This base of a pocket quadcopter carries four folding arms. With heights from the ground and plan sizes from the body's middle, the arm roots are 4.7 mm rings with 3.1 mm bores, 17.8 to 22 mm high, at ±16.6 mm across and ±18.75 mm along; the upper shell's bosses with 1.6 mm holes for 1.4 × 5 mm thread-forming screws come down on the pivots at 22.05 mm, a 20.2 × 47.5 × 0.8 mm board lies with its underside at 18.2 mm, a 17 × 28 × 7.5 mm cell passes through the belly at 8.6 mm behind an 18.2 × 41.8 mm cover, and a 6.5 mm square camera looks out 14.8 mm up, tilted 26° down. The board's centre lies 1.25 mm ahead of the body's middle and the cell's 2.8 mm behind it. From 11 mm either side of the middle the board narrows to 17.8 mm at its ends, and its front is cut out 8.4 mm wide and 2.7 mm deep round the camera. It has a 1.5 mm round notch in each long edge, 4 mm ahead of the middle, and a slide switch whose 1.3 × 1.1 mm lever comes out on the left, 19.7 mm up and 6.2 mm behind the middle, and travels 1.5 mm. Two 0.5 mm motor leads enter the body through each arm's ear. Open arms point 21° from square toward their own end and fold 94° (front) or 113.5° (rear); their sprung 0.8 mm bumps must click at both ends, stops take 42 N, landings lift pivots with 20 N, and 200,000 a year allow one slide.

The tub holds many things in place at once, so I mould it in ABS, which keeps its shape, with 0.95 mm walls. Four 3 mm posts are the arms' bearings. Each has a 1.1 mm pilot hole, so the screw that closes the body also closes the pivot. The skirts of the ears stop the arms, and 2 mm buttresses back them at the open end, tied to the posts by a thickened floor. Pips 0.8 mm high on the ear floors give the arms their click.

Five round-nosed ribs on each side carry the board and cradle the cell, and their lower ends overhang the 18.4 × 42 mm belly opening so that the cover can't sink in. Two cheeks 6.8 mm apart locate the camera. The single slide forms the leaning nose face and draws the lens hole level. The four tail vents need none, because core and cavity meet in them on the sloping tail.

The part in build123d (millimetres):

```python
"""Lower shell."""

import functools
import math
from build123d import *

WALL = 0.95
SEAM, BELLY = 20, 8.6  # heights above the floor
SEAM_KNEE, SEAM_DIP = -23, 9  # ahead of this y the seam dips toward the nose, by this angle
NOSE_Y, NOSE_LEAN = -25, 26  # the nose face at the belly, and its lean
TAIL_Y, TAIL_BELLY_Y, TAIL_LEAN = 30.5, 22.5, 8  # the tail at the seam and at the belly; the canopy's lean there
FLANK_DRAFT, RIB_DRAFT, EAR_DRAFT = 3.5, 0.6, 3
BELLY_EDGE, TAIL_EDGE = 0.5, 1.2
CANOPY = [(-32.5, 9.1, 20.2, 8.4, 0.9, 1.5, 1.8),
          (-30.5, 9.5, 22.6, 8.7, 0.9, 1.7, 1.8),
          (-27.5, 10.0, 24.9, 9.0, 0.9, 2.1, 1.7),
          (-22.5, 10.7, 27.0, 9.4, 0.9, 2.6, 1.4),
          (-14, 11.3, 28.9, 9.9, 0.9, 3.1, 1.1),
          (-4, 11.5, 29.8, 10.2, 0.9, 3.2, 1.0),
          (6, 11.5, 29.8, 10.1, 0.9, 2.9, 1.0),
          (15, 11.1, 28.7, 9.7, 0.9, 2.3, 1.0),
          (23, 10.4, 26.6, 9.2, 0.9, 1.9, 1.2),
          (31, 9.1, 22.8, 8.3, 0.9, 1.6, 1.6)]
LENS_Z, LENS_HOLE = 14.8, 4.8
GATE_W, GATE_DEEP = 4, 0.65  # an upright land under the tail's rim takes the gate
TAIL_VENT_ZS, TAIL_VENT_W, TAIL_VENT_PITCH = (12.5, 17.5), 1.3, 3.2  # air that enters by the upper shell's lamp windows and the ears leaves here
PIVOT_X, PIVOT_Y = 16.6, 18.75
EAR_R, EAR_TOP, EAR_BOTTOM = 4.4, 24.4, 16
EAR_FLOOR = EAR_BOTTOM + WALL
EAR_SWEEPS = (24, 35)  # the ear's two edges, from the cross direction
EAR_ROOT_X = 8  # where the ear ends inside the body
EAR_TOP_EDGE, EAR_BOTTOM_EDGE = 2, 1.1
FLANK_AT, FLANK_TAPER = (11.1, 15.5), 3.6  # the flank where an ear meets it, and its angle in plan
EAR_BLEND = [(-1.6, 1.4), (-0.2, 0.8), (0.15, 0.4), (0.45, 0.17), (0.8, 0.05), (1.3, -0.03)]  # the cove at an ear's root: out from the flank, proud of the ear
OPEN = 21  # an open arm's sweep from the cross direction
FOLD_FRONT, FOLD_REAR = 94, 113.5
POST_D, POST_PLAY, END_PLAY = 3, 0.1, 0.05  # end play above and below the arm
SHOULDER_D = 6
STOP_DEEP, STOP_FOOT, STOP_ENDS = 2, 1, {-1: 19.7, 1: 21.1}  # buttresses behind the skirts' ends; the leads pass between them
SCREW_CLEAR = 1.6
SCREW_PILOT = 1.1
TRACK_OUT = 4.15
PIP_CREST = 0.3
DETENT_LIFT, DETENT_PRELOAD, DETENT_RAMP = 0.75, 0.3, 35  # both sides of a pip are so flat that the tongue can't wedge in its slit
BUMP_H = 0.8
BUMP_TIP = 0.5
ARM_W = 4.7
ARM_BOTTOM, ARM_SEAM, ARM_TOP = 17.8, 19.8, 22
MARK_D, MARK_H, MARK_PITCH, MARK_AT = 0.8, 0.1, 1.3, 4
RIB = WALL
BOARD_Z = 18.2
BOARD_T = 0.8
BOARD_HALF = 10.1
BOARD_TOP = BOARD_Z + BOARD_T
BOARD_PIN_Y = -4
BOARD_PIN_D = 1.2
SHELL_PLAY = 0.1  # where one shell reaches into the other
REST_X, REST_PITCH, REST_COUNT = 8.9, 4.3, 5  # round-nosed ribs that carry the board, cradle the cell and stop the door
DOOR_STOP_Y, DOOR_STOP_H = -16, 1
BRACE_X, BRACE_Y = 7.7, 21.3  # ribs that carry the ears' skirts on down to the floor
SWITCH_Y, SWITCH_SIZE, SWITCH_LEVER, SWITCH_TRAVEL = 6.2, (2.6, 6.7, 1.4), (2.5, 1.3, 1.1), 1.5
SWITCH_Z = BOARD_TOP + SWITCH_SIZE[2] / 2
SLOT_L, SLOT_H = SWITCH_LEVER[1] + SWITCH_TRAVEL + 1.2, SWITCH_LEVER[2] + 0.8
CELL_L = 28
CELL_Y = 2.8
CELL_PLAY = 0.3
BULKHEAD_X = 4.1  # the walls at the cell's ends are open between, for its leads and the latch
BAY_W = 18.4
BAY_FRONT = -21
BAY_REAR = 21
BAY_CORNER = 2
FLOOR = BELLY + WALL
CAMERA_W = 6.5
UP = (Align.CENTER, Align.CENTER, Align.MIN)
DOWN = (Align.CENTER, Align.CENTER, Align.MAX)
CORNERS = {"front left": (1, -1), "front right": (-1, -1), "rear left": (1, 1), "rear right": (-1, 1)}
PIVOTS = [(sx * PIVOT_X, sy * PIVOT_Y) for sx, sy in CORNERS.values()]


def tan(angle):
    return math.tan(math.radians(angle))


def polar(r, angle):
    return Vector(r, 0).rotate(Axis.Z, angle)


def level(z):
    return Plane.XY.offset(z)


def fold(sy):
    return FOLD_FRONT if sy < 0 else FOLD_REAR


def by_pivot(sx, sy, offset):
    """A point in plan, given from the rear left pivot, at the pivot of any corner."""
    return sx * (PIVOT_X + offset.X), sy * (PIVOT_Y + offset.Y)


NOSE = Plane((0, NOSE_Y - (LENS_Z - BELLY) * tan(NOSE_LEAN), LENS_Z), (1, 0, 0), (0, -1, -tan(NOSE_LEAN)))
HULL_TAIL = Plane((0, TAIL_Y, SEAM), (1, 0, 0), (0, SEAM - BELLY, TAIL_BELLY_Y - TAIL_Y))
CANOPY_TAIL = Plane((0, TAIL_Y, SEAM), (1, 0, 0), (0, 1, tan(TAIL_LEAN)))


@functools.cache
def canopy(inset=0):
    """The dome, or the same surface further in; it runs on below the seam and past the nose face."""
    with BuildPart() as dome:
        for k, (y, half, top, shoulder, crown, facet, radius) in enumerate(CANOPY):
            before, after = CANOPY[max(k - 1, 0)], CANOPY[min(k + 1, len(CANOPY) - 1)]
            top -= inset * math.hypot(1, (after[2] - before[2]) / (after[0] - before[0]))
            foot, knee = BELLY + 4, top - crown - facet + inset / 2
            side = [(half - inset + (SEAM - z) * tan(FLANK_DRAFT), z) for z in (foot, knee)]
            side.append((shoulder - 0.8 * inset, top - crown + 0.15 * inset))
            with BuildSketch(Plane.XZ.offset(-y)) as section:
                with BuildLine():
                    Polyline(*side[::-1], *[(-x, z) for x, z in side])
                    ThreePointArc((-side[2][0], side[2][1]), (0, top), side[2])
                make_face()
                fillet(section.vertices().group_by(Axis.Y)[-1], max(radius - inset, 0.4))
        loft()
        split(bisect_by=CANOPY_TAIL.offset(-inset), keep=Keep.BOTTOM)
        if not inset:
            fillet(dome.faces().filter_by(CANOPY_TAIL).edges().sort_by(Axis.Z)[1:], TAIL_EDGE)
    return dome.part


@functools.cache
def hull(inset=0):
    """The tub under the canopy, or the same surface further in; it runs on above the seam."""
    with BuildPart() as tub:
        for z in (BELLY + inset, SEAM + 4):
            side = [(half - inset + (z - SEAM) * tan(FLANK_DRAFT), y) for y, half, *_ in CANOPY]
            with BuildSketch(level(z)):
                with BuildLine():
                    Spline(*side)
                    Spline(*[(-x, y) for x, y in side])
                    for x, y in (side[0], side[-1]):
                        Line((x, y), (-x, y))
                make_face()
        loft(ruled=True)
        for end in (NOSE, HULL_TAIL):
            split(bisect_by=end.offset(-inset), keep=Keep.BOTTOM)
        if not inset:
            fillet(tub.faces().filter_by(HULL_TAIL).edges().filter_by(GeomType.LINE, reverse=True), TAIL_EDGE)
            fillet(tub.faces().sort_by(Axis.Z)[0].edges().sort_by(Axis.Y)[1:], BELLY_EDGE)
    return tub.part


@functools.cache
def under_seam():
    """All that lies below the seam of the two shells."""
    far = 60
    with BuildPart() as below:
        with BuildSketch(Plane.YZ):
            Polygon((-far, -far), (far, -far), (far, SEAM), (SEAM_KNEE, SEAM),
                    (-far, SEAM - (far + SEAM_KNEE) * tan(SEAM_DIP)), align=None)
        extrude(amount=far, both=True)
    return below.part


def ear_plan(sx, sy, r, z):
    tangents = [polar(r, 90 + EAR_SWEEPS[0]), polar(r, EAR_SWEEPS[1] - 90)]
    roots = [t - Vector(1, tan(a)) * (PIVOT_X + t.X - EAR_ROOT_X) for t, a in zip(tangents, EAR_SWEEPS)]
    with BuildSketch(level(z)) as plan:
        with BuildLine():
            Polyline(*[by_pivot(sx, sy, p) for p in (tangents[0], *roots, tangents[1])])
            ThreePointArc(*[by_pivot(sx, sy, p) for p in (tangents[1], polar(r, EAR_SWEEPS[0]), tangents[0])])
        make_face()
    return plan.sketch


@functools.cache
def ears(way, inset=0):
    """The four ears of the upper (way 1) or lower (way -1) shell, or the rooms in them."""
    end = (EAR_TOP if way > 0 else EAR_BOTTOM) - way * inset
    edge = max((EAR_TOP_EDGE if way > 0 else EAR_BOTTOM_EDGE) - inset, 0.2)
    solids = []
    for sx, sy in CORNERS.values():
        with BuildPart() as ear:
            loft([ear_plan(sx, sy, EAR_R - inset - way * (z - SEAM) * tan(EAR_DRAFT), z) for z in (SEAM - way, end)], ruled=True)
            rim = ear.faces().sort_by(Axis.Z)[-1 if way > 0 else 0].edges()
            fillet([e for e in rim if abs(e.center().X) > EAR_ROOT_X + 0.1], edge)
        solids.append(ear.part)
    return solids


def ear_blends(way):
    """The coves in which the ears of the upper (way 1) or lower (way -1) shell meet its flanks."""
    flank = Plane((*FLANK_AT, SEAM), (0, 0, 1), polar(1, FLANK_TAPER))
    rear_left = list(CORNERS).index("rear left")
    outlines = [section(ears(way, -proud)[rear_left], flank.offset(out), mode=Mode.PRIVATE) for out, proud in EAR_BLEND]
    with BuildPart() as blends:
        loft(outlines, ruled=True)
        mirror(about=Plane.XZ)
        mirror(about=Plane.YZ)
    return blends.part


@functools.cache
def arm_ways():
    """The room that each arm sweeps between its ears. Its two sides are the arm's stops."""
    reach = 9
    with BuildPart() as ways:
        with BuildSketch(level(EAR_FLOOR)):
            for sx, sy in CORNERS.values():
                shut = OPEN - fold(sy)
                a, b = polar(ARM_W / 2, OPEN + 90), polar(ARM_W / 2, shut - 90)
                corners = (a, a + polar(reach, OPEN), polar(reach, (OPEN + shut) / 2), b + polar(reach, shut), b, Vector())
                Polygon(*[by_pivot(sx, sy, p) for p in corners][::-sx * sy], align=None)
        extrude(amount=ARM_TOP + END_PLAY - EAR_FLOOR)
    return ways.part


@functools.cache
def switch_slot():
    with BuildPart() as slot:
        with Locations((BOARD_HALF + 1.5, SWITCH_Y, SWITCH_Z)):
            Box(3, SLOT_L, SLOT_H)
    return slot.part


@functools.cache
def bay_opening():
    with BuildPart() as bay:
        with BuildSketch(level(FLOOR)):
            with Locations((0, (BAY_FRONT + BAY_REAR) / 2)):
                RectangleRounded(BAY_W, BAY_REAR - BAY_FRONT, BAY_CORNER)
        extrude(amount=-2 * WALL)
    return bay.part


@functools.cache
def lens_opening():
    with BuildPart() as opening:
        with BuildSketch(NOSE):
            Circle(LENS_HOLE / 2)
        extrude(amount=WALL / math.cos(math.radians(NOSE_LEAN)), dir=(0, 1, 0))  # level, as its slide draws
    return opening.part


@functools.cache
def tail_vents():
    low, high = TAIL_VENT_ZS
    with BuildPart() as vents:
        with BuildSketch(Plane.XZ.offset(-TAIL_BELLY_Y)):
            with Locations((0, (low + high) / 2)), GridLocations(TAIL_VENT_PITCH, 0, 4, 1):
                Rectangle(TAIL_VENT_W, high - low)
        extrude(amount=TAIL_BELLY_Y - TAIL_Y)
    return vents.part


def stop_blocks(way, near, z):
    """In each ear of the upper (way 1) or lower (way -1) shell, a block from the height z, which begins `near` beside the open arm's middle."""
    far = ARM_W / 2 + STOP_DEEP
    corners = [Vector(x, y).rotate(Axis.Z, OPEN) for x, y in ((0, near), (EAR_R, near), (EAR_R, far), (0, far))]
    with BuildPart() as blocks:
        with BuildSketch(level(z)):
            for sx, sy in CORNERS.values():
                Polygon(*[by_pivot(sx, sy, p) for p in corners][::sx * sy], align=None)
        extrude(amount=way * (EAR_TOP - ARM_SEAM))
        add(Compound(ears(way, 0.1)), mode=Mode.INTERSECT)
        with Locations(*[(x, y, ARM_BOTTOM - END_PLAY) for x, y in PIVOTS]):
            Cylinder(ARM_W / 2 + 2 * POST_PLAY, ARM_TOP - ARM_BOTTOM + 2 * END_PLAY, align=UP, mode=Mode.SUBTRACT)
    return blocks.part


def stop_buttresses(way):
    """Behind each skirt's end a buttress bears the open arm; its foot reaches over or under the arm to the boss or post."""
    face = ARM_TOP + END_PLAY if way > 0 else ARM_BOTTOM - END_PLAY
    return [stop_blocks(way, ARM_W / 2, STOP_ENDS[way]), stop_blocks(way, STOP_FOOT, face)]


def detent_pips(sx, sy):
    """Two wedges on a lower ear's floor, one beside each place where the arm's bump rests."""
    top = ARM_BOTTOM - BUMP_H + DETENT_LIFT
    high = top - EAR_FLOOR
    with BuildPart() as pips:
        for angle, inward, preload in ((OPEN, -1, DETENT_PRELOAD), (OPEN - fold(sy), 1, 0)):
            crest = BUMP_TIP / 2 + (DETENT_LIFT - preload) / tan(DETENT_RAMP)
            side = [(crest - high / tan(DETENT_RAMP), EAR_FLOOR), (crest, top), (crest + PIP_CREST, top), (crest + PIP_CREST + high / tan(DETENT_RAMP), EAR_FLOOR)]
            with BuildLine() as outline:
                Polyline(*[(*by_pivot(sx, sy, polar(inward * across, angle + 90)), z) for across, z in side], close=True)
            along = polar(1, angle)
            extrude(Face(outline.wire()), amount=EAR_R, dir=(sx * along.X, sy * along.Y, 0))
        with Locations((*by_pivot(sx, sy, Vector()), EAR_FLOOR)):
            Cylinder(TRACK_OUT, top, align=UP, mode=Mode.INTERSECT)
    return pips.part


def marks(count):
    """The places of the one or two dots under an ear that tell which hand of propeller its arm takes: the first below the pivot, the second inboard."""
    return [MARK_AT + k * MARK_PITCH for k in range(count)]


buttresses, blends = stop_buttresses(-1), ear_blends(-1)
pips = [detent_pips(sx, sy) for sx, sy in CORNERS.values()]
with BuildPart() as brow:  # the nose face rises into the canopy's arch
    add(hull())
    split(bisect_by=NOSE.offset(-WALL), keep=Keep.TOP)
    add(canopy(WALL + SHELL_PLAY) + under_seam(), mode=Mode.INTERSECT)
with BuildPart() as ribs:
    rests = [(REST_X, BOARD_PIN_Y + k * REST_PITCH) for k in range(REST_COUNT)]
    bulkheads = [(BULKHEAD_X, CELL_Y + s * (CELL_L / 2 + CELL_PLAY + RIB / 2)) for s in (1, -1)]
    braces = [(BRACE_X, s * BRACE_Y) for s in (1, -1)]
    for top, noses in ((BOARD_Z, rests + bulkheads + braces), (FLOOR + DOOR_STOP_H, [(REST_X - 0.5, DOOR_STOP_Y)])):
        with BuildSketch(level(top)):
            with Locations(*[(s * (x + 3.5), y) for s in (1, -1) for x, y in noses]):
                SlotOverall(7, RIB)
        extrude(amount=FLOOR - top, taper=-RIB_DRAFT)
    with Locations(*[(s * BOARD_HALF, BOARD_PIN_Y, FLOOR) for s in (1, -1)]):
        Cone(BOARD_PIN_D / 2 + 0.1, BOARD_PIN_D / 2 - 0.02, SEAM - 0.2 - FLOOR, align=UP)
    with BuildSketch(level(LENS_Z + 2)):  # cheeks of the camera's pocket
        with Locations(*[(s * (CAMERA_W + RIB + 0.3) / 2, NOSE_Y - 1) for s in (1, -1)]):
            Rectangle(RIB, 8)
    extrude(amount=BELLY - LENS_Z - 2, taper=-RIB_DRAFT)
    add(hull(WALL / 2), mode=Mode.INTERSECT)
with BuildPart() as shell:
    add(hull())
    add(ears(-1))
    add(blends)
    with Locations((0, TAIL_Y, SEAM)):
        Box(GATE_W, WALL, GATE_DEEP, align=(Align.CENTER, Align.MAX, Align.MAX))
    add(hull(WALL), mode=Mode.SUBTRACT)
    add(ears(-1, WALL), mode=Mode.SUBTRACT)
    with Locations(*[(x, y, ARM_BOTTOM - END_PLAY) for x, y in PIVOTS]):  # a thick floor ties post and buttress
        Cylinder(EAR_R - WALL + 0.2, ARM_BOTTOM - END_PLAY - EAR_FLOOR + WALL / 4, align=DOWN)
    add(under_seam(), mode=Mode.INTERSECT)
    add(brow.part - under_seam())
    for opening in (arm_ways(), switch_slot(), bay_opening(), lens_opening(), tail_vents()):
        add(opening, mode=Mode.SUBTRACT)
    add(ribs.part)
    add(buttresses)
    add(pips)
    with Locations(*[(*by_pivot(sx, sy, polar(MARK_AT - x, sum(EAR_SWEEPS) / 2)), EAR_BOTTOM)
                     for sx, sy in CORNERS.values() for x in marks(1 if sx * sy > 0 else 2)]):
        Cylinder(MARK_D / 2, MARK_H, align=DOWN)
    # pivot posts: thrust shoulder, journal with a lead-in, pilot hole
    with Locations(*[(x, y, ARM_BOTTOM - END_PLAY) for x, y in PIVOTS]):
        Cylinder(SHOULDER_D / 2, ARM_BOTTOM - END_PLAY - EAR_FLOOR + WALL / 2, align=DOWN)
        Cone(POST_D / 2 + 0.22, POST_D / 2 - 0.05, 0.27, align=UP)
    with Locations(*[(x, y, ARM_TOP + END_PLAY) for x, y in PIVOTS]):
        Cone(POST_D / 2 - 0.04, POST_D / 2 - 0.3, 0.3, align=DOWN)
        with Locations((0, 0, -0.3)):
            Cone(POST_D / 2 + 0.005, POST_D / 2 - 0.04, ARM_TOP - ARM_BOTTOM, align=DOWN)
        Cone(SCREW_PILOT / 2 - 0.03, SCREW_PILOT / 2 + 0.02, ARM_TOP + END_PLAY - EAR_FLOOR, align=DOWN, mode=Mode.SUBTRACT)
        Cone(SCREW_PILOT / 2, SCREW_CLEAR / 2 - 0.05, 0.3, align=DOWN, mode=Mode.SUBTRACT)

result = shell.part
```
